The shade of a wall reading lamp throws light on a book and hides the lamp from the room. It is also the handle by which people aim the light.

Datum: centre of its closed top, depth toward the mouth.
- Lampholder: 9.5 mm threaded neck through the top, held by a 12.7 mm ring nut. Two lugs, 2.8 mm wide and 12.8 mm over both, must stop it turning. Body 38 mm across, down to 57 mm.
- LED lamp: 60 mm across, from 34.5 to 142.5 mm deep, widest at 112 mm; 15 mm of air round it.
- Support: a stem square to the side wall, about 43 mm down, with an M8 shank, flats 6.4 mm apart, and a clamp plate inside. It tilts about a point 9.5 mm outside the wall.
- No part of the shade further than 260 mm from that point.
- Weight moment there, with 0.14 kg of holder, lamp and knob: at most 0.5 N m.
- Earth: the holder's neck earths the shade, and the shade earths the stem, metal to metal.
- 10 N hung on the rim. Black outside. 4,000 a year.

The weight limit sets the gauge. In 0.76 mm steel the shade weighs about 0.35 kg, and the whole pulls 0.32 N m; at 1.5 mm it would pass 0.5 N m.

The form is a cone, 65 mm across the top and opening 8.2° a side. That gives 17 mm of air round the lamp and room for the holder and stem side by side. The mouth is cut at 18.7°: the side by the stem ends 173 mm down, 31 mm past the lamp, and the far side 214 mm down, to shield the room. The far lip is 205 mm from the tilt point.

DC01 sheet is spun in stages. Plain formers suit 4,000 a year, and no seam shows. The top edge has an inside radius of about 1.5 mm, two thicknesses, so the sheet doesn't thin sharply there.

The mouth and the stem's hole are milled afterwards. The hole has flats, with corners rounded to 1.2 mm, and the neck's hole has two notches for the lugs. Milling leaves the rim sharp, down to 63° at the far lip, where fingers take hold, so both its edges are rounded to 0.3 mm before coating. Powder coat is black outside; white paint inside reflects the light. The sheet is masked and stays bare under the holder's neck, the clamp plate and the stem's foot, 12 mm long and 6.4 mm wide across its flats, since the earth passes there.

The model, in FreeCAD:

```python
"""Shade. The top lies on z = 0 and the mouth opens to +z; the stem enters the short side, at -x."""

import FreeCAD as App
import Part
from FreeCAD import Vector
from math import cos, radians, sin, sqrt, tan

KEY_PLAY = 0.2
STEM_FLATS = 6.4
STEM_THREAD = 8
TOP_D, CONE, LONG_SIDE, MOUTH_SLANT, STEM_DOWN = 65, 8.2, 216.5, 18.7, 43.5
SHADE_T, NECK_HOLE, KEY_R = 0.76, 9.7, 1.2
NOTCH_L, NOTCH_W = 13, 3  # two notches under the knob take the holder's lugs, so a tight bulb can't turn it
TOP_R = 2.3  # the top edge has an inside radius of two thicknesses
RIM_R = 0.3  # on both edges of the mouth, where fingers take hold
INSIDE_R = TOP_D / 2 - SHADE_T / cos(radians(CONE))
LIP_R, LIP_Z = TOP_D / 2 + LONG_SIDE * sin(radians(CONE)), LONG_SIDE * cos(radians(CONE))
Y_AXIS = Vector(0, 1, 0)
STEM_HOLE = (
    App.Placement(Vector(-TOP_D / 2, 0, 0), App.Rotation(Y_AXIS, -CONE))
    * App.Placement(Vector(0, 0, STEM_DOWN), App.Rotation(Y_AXIS, 90))
)  # on the shade, z inward
MOUTH = App.Placement(Vector(LIP_R, 0, LIP_Z), App.Rotation(Y_AXIS, -MOUTH_SLANT))  # on the shade, z outward


def double_d(d, flats, length):
    """A round bar with two flats."""
    r, y, z = d / 2, flats / 2, -length / 2
    x = sqrt(r**2 - y**2)
    outline = Part.Wire([
        Part.Arc(Vector(x, -y, z), Vector(r, 0, z), Vector(x, y, z)).toShape(),
        Part.LineSegment(Vector(x, y, z), Vector(-x, y, z)).toShape(),
        Part.Arc(Vector(-x, y, z), Vector(-r, 0, z), Vector(-x, -y, z)).toShape(),
        Part.LineSegment(Vector(-x, -y, z), Vector(x, -y, z)).toShape(),
    ])
    return Part.Face(outline).extrude(Vector(0, 0, length))


slope, deep = tan(radians(CONE)), LIP_Z + 1


def cone(r, top):
    """A solid cone from z = top to past the mouth, with its top edge rounded."""
    solid = Part.makeCone(r + top * slope, r + deep * slope, deep - top, Vector(0, 0, top))
    top_edge = min(solid.Edges, key=lambda e: e.CenterOfMass.z)
    return solid.makeFillet(TOP_R - top, [top_edge])


beyond_mouth = Part.makeBox(6 * LIP_R, 4 * LIP_R, LIP_R, Vector(-3 * LIP_R, -2 * LIP_R, 0))
beyond_mouth.Placement = MOUTH

key = double_d(STEM_THREAD + KEY_PLAY, STEM_FLATS + KEY_PLAY, 6)
key = key.makeFillet(KEY_R, [e for e in key.Edges if e.BoundBox.ZLength > 1])
key.Placement = STEM_HOLE

# the seam of the neck hole falls in a notch
neck = Part.makeCylinder(NECK_HOLE / 2, 3, Vector(0, 0, -1.5)).rotated(Vector(0, 0, 0), Vector(0, 0, 1), 90)
notches = Part.makeBox(NOTCH_W, NOTCH_L, 3, Vector(-NOTCH_W / 2, -NOTCH_L / 2, -1.5))

shade = cone(TOP_D / 2, 0).cut(cone(INSIDE_R, SHADE_T)).cut(beyond_mouth)
rim = max(shade.Faces, key=lambda f: f.CenterOfMass.z)
shade = shade.makeFillet(RIM_R, rim.Edges)
shade = shade.cut(neck).cut(notches).cut(key)

result = shade
Part.show(result)
```
